Rear and side cover of a warehouse vehicle. x right, y forward from the axle, z from the floor.

- Outside: x ±250, y -370 to 194.5, rear corners R80, z 50 to 267. An edge profile is welded behind the top.
- Frame threads M4, z 61: rear x ±76, sides y ±150. The cover stands 2 mm off the frame at the sides, lies against it at the rear, and must adjust 2 mm up or down. At the side threads, spacers on the frame, 16 mm across and 2 mm thick, fill the gap, and the button head screws have captive 12 mm washers.
- Rear: frame-mounted charging panel 120 x 90, R8, middle z 111.5; oval windows 41 x 22 at x ±128, z 115; buttons at x 120, 22 mm at z 222 and 182, 19 mm at z 143; camera eyes 5, 10 and 3 mm at x -17.5, 0 and 17.5, z 241.
- Left side: 22 mm key switch, y -250, z 215.
- Both sides: recess pans, y -130 to 186, z 180 to 246, lower edge starting at y -100, that corner R40, others R10.

Racking will dent it. 200 a year.

All walls are upright and there are only two corners, so the cover unrolls into one flat strip of about 1,557 x 217 mm. I laser cut it with every opening from 2 mm 5052 aluminium and roll the two R80 corners. No mould is needed, and a dented cover is cheap to replace. It is powder coated after the edge profile is welded on.

The fixings must not fight the height adjustment. The rear screws pass upright slots of 4.5 x 8.5 mm, which place the cover sideways and leave 2 mm up and down. The side screws pass 8.5 mm round holes, which leave play in every direction. Their 7.6 mm heads alone would slip through, so the 12 mm washers hold the cover there.

The charging panel belongs to the frame, so its window is 122 x 95 mm and clears it over the whole adjustment. Buttons get 22.3 and 19.3 mm holes. The camera's holes are 1 mm larger than its eyes. The side windows follow the recess pans, which are bonded behind them.

The part in CadQuery (millimetres):

```python
"""Shell skin."""

import cadquery as cq

WIDTH, LENGTH = 500, 740
DECK_Z, SKIRT_Z = 275, 50
CORNER_R = 80
SEAM_Y, SEAM = 195, 1
SKIN = 2
FIT = 2  # the allowance between the welded cover and the welded frame: at the sides, and up and down at the screws
RIM_R = 8
SIDE, END = WIDTH / 2, LENGTH / 2
RECESS_Y = (-130, 186)
RECESS_Z = (180, 246)
RECESS_RAKE = 30
PANEL_W = 120
PANEL_H = 90
PANEL_R = 8
PANEL_Z = 111.5
BUTTON_X, STOP_Z, RESET_Z, POWER_Z = 120, 222, 182, 143
OVAL_X, OVAL_Z, OVAL_W, OVAL_H = 128, 115, 41, 22
CAMERA_Z, EYE_X = 241, 17.5
REAR_SCREW_X, SKIRT_SCREW_Z = 76, 61
SIDE_SCREW_Y = 150
RELEASE_Y, RELEASE_Z = -250, 215  # the brake release's key switch on the left flank
CLEARANCE = {3: 3.4, 4: 4.5, 5: 5.5, 6: 6.6, 8: 9}
SIDES = (1, -1)

SHELL_SPAN = (-LENGTH / 2, SEAM_Y - SEAM / 2)
REAR_FACE = cq.Workplane("XZ", origin=(0, -END, 0))


def body(inset):
    """The body behind the seam, its sides and rear moved inward."""
    rear = SHELL_SPAN[0] + inset
    return (
        cq.Workplane("XY", origin=(0, rear, SKIRT_Z))
        .box(WIDTH - 2 * inset, SHELL_SPAN[1] - rear, DECK_Z - RIM_R - SKIRT_Z, centered=(True, False, False))
        .edges("|Z and <Y")
        .fillet(CORNER_R - inset)
    )


def side_recess():
    """The side recess in (y, z): raked at its rear end, with a wide lower corner."""
    (y0, y1), (z0, z1) = RECESS_Y, RECESS_Z
    return (
        cq.Workplane("YZ")
        .polyline([(y0 + RECESS_RAKE, z0), (y1, z0), (y1, z1), (y0, z1)])
        .close()
        .extrude(WIDTH, both=True)
        .edges(cq.selectors.NearestToPointSelector((0, y0 + RECESS_RAKE, z0)))
        .fillet(40)
        .edges("|X and (>Y or >Z)")
        .fillet(10)
    )


def skin_holes(skin):
    """Upright slots at the ends, which place the skin crosswise; large holes along the sides, which spring on to their spacers."""
    width, length = CLEARANCE[4], CLEARANCE[4] + 2 * FIT
    side_holes = (
        cq.Workplane("YZ")
        .pushPoints([(s * SIDE_SCREW_Y, SKIRT_SCREW_Z) for s in SIDES])
        .circle(length / 2)
        .extrude(WIDTH, both=True)
    )
    return (
        skin.cut(side_holes)
        .copyWorkplane(REAR_FACE)
        .pushPoints([(s * REAR_SCREW_X, SKIRT_SCREW_Z) for s in SIDES])
        .slot2D(length, width, 90)
        .cutBlind(-SKIN)
    )


CAMERA_EYES = [(5, -EYE_X), (10, 0), (3, EYE_X)]

panel_opening = (
    cq.Workplane("XZ", origin=(0, -END, PANEL_Z))
    .rect(PANEL_W + 2, PANEL_H + 2 * FIT + 1)
    .extrude(-SKIN)
    .edges("|Y")
    .fillet(PANEL_R + 1)
)
release_hole = (
    cq.Workplane("YZ", origin=(-SIDE, RELEASE_Y, RELEASE_Z))
    .circle(22.3 / 2)
    .extrude(SKIN)
)

skin = body(0).cut(body(SKIN)).cut(side_recess()).cut(panel_opening).cut(release_hole)
skin = (
    skin.copyWorkplane(REAR_FACE)
    .pushPoints([(s * OVAL_X, OVAL_Z) for s in SIDES])
    .slot2D(OVAL_W, OVAL_H)
    .cutBlind(-SKIN)
)
skin = (
    skin.copyWorkplane(REAR_FACE)
    .pushPoints([(BUTTON_X, STOP_Z), (BUTTON_X, RESET_Z)])
    .circle(22.3 / 2)  # IEC 60947 22 mm panel holes
    .cutBlind(-SKIN)
)
skin = skin.copyWorkplane(REAR_FACE).pushPoints([(BUTTON_X, POWER_Z)]).circle(19.3 / 2).cutBlind(-SKIN)
for d, x in CAMERA_EYES:
    skin = skin.copyWorkplane(REAR_FACE).pushPoints([(x, CAMERA_Z)]).circle((d + 1) / 2).cutBlind(-SKIN)
skin = skin_holes(skin)

result = skin
```
